- The rim of a saw blade's guard: it closes the gap between a back plate and a removable front cover, and catches water, slurry and chips.
- Datum: the spindle's axis, and the motor's front face, z = 0.
- Blade: 450 mm across, at z = 44. It must be free to cut below.
- The back plate's front is at z = 4, the cover's rear at z = 82. Both are trimmed to this part's outline.
- Three posts, 14 mm thick, stand between them, 242 mm above and to both sides of the axis.
- Water pipes run down outside, their near sides 277 mm from the axis, and then inward under the rim; their tops are there 106 mm below the axis.
- A rubber flap is screwed to the left side with two M4 screws, 75 mm below the axis, at z = 21 and 65.
- Always wet. 60 a year.

One strip of 2 mm stainless 304 can go round the whole blade. It is laser-cut flat, 78 mm wide and about 1,020 mm long, then rolled to a half circle with two straight sides, and welded to the back plate.

The outer radius is 260 mm. Inside, that leaves 33 mm round a new blade and 9 mm to the posts; outside, 17 mm to the pipes.

The sides end 105 mm below the axis, just above the pipes that cross there. They could go no lower without a notch, and 120 mm of the blade stands out below them. The pipes, 14 mm thick, reach 120 mm below the axis, so 105 mm of the blade is free to cut. The bottom is open.

Sheet of 2 mm is too thin for an M4 thread, so the left side has two 5.4 mm holes for clinch nuts, cut along with the outline. Stainless steel needs no paint, which chips would soon strip.

The model, in CadQuery:

```python
"""Guard band."""

import cadquery as cq

SHEET = 2
CLINCH_NUT = {4: (5.4, 7.9, 2)}  # shank, body, height
GUARD_R = 260
GUARD_SKIRT = 105
GUARD_Z = (4, 82)
FLAP_Y = (-264, -60)

inner = GUARD_R - SHEET
band = (
    cq.Workplane("XY", origin=(0, 0, GUARD_Z[0]))
    .moveTo(GUARD_R, -GUARD_SKIRT)
    .lineTo(GUARD_R, 0)
    .threePointArc((0, GUARD_R), (-GUARD_R, 0))
    .lineTo(-GUARD_R, -GUARD_SKIRT)
    .lineTo(-inner, -GUARD_SKIRT)
    .lineTo(-inner, 0)
    .threePointArc((0, inner), (inner, 0))
    .lineTo(inner, -GUARD_SKIRT)
    .close()
    .extrude(GUARD_Z[1] - GUARD_Z[0])
)

# Holes for clinch nuts, where sheet is too thin to tap.
clinch = (
    cq.Workplane("YZ", origin=(-GUARD_R, FLAP_Y[1] - 15, sum(GUARD_Z) / 2))
    .rarray(1, 44, 1, 2)
    .circle(CLINCH_NUT[4][0] / 2)
    .extrude(SHEET)
)

result = band.cut(clinch)
```
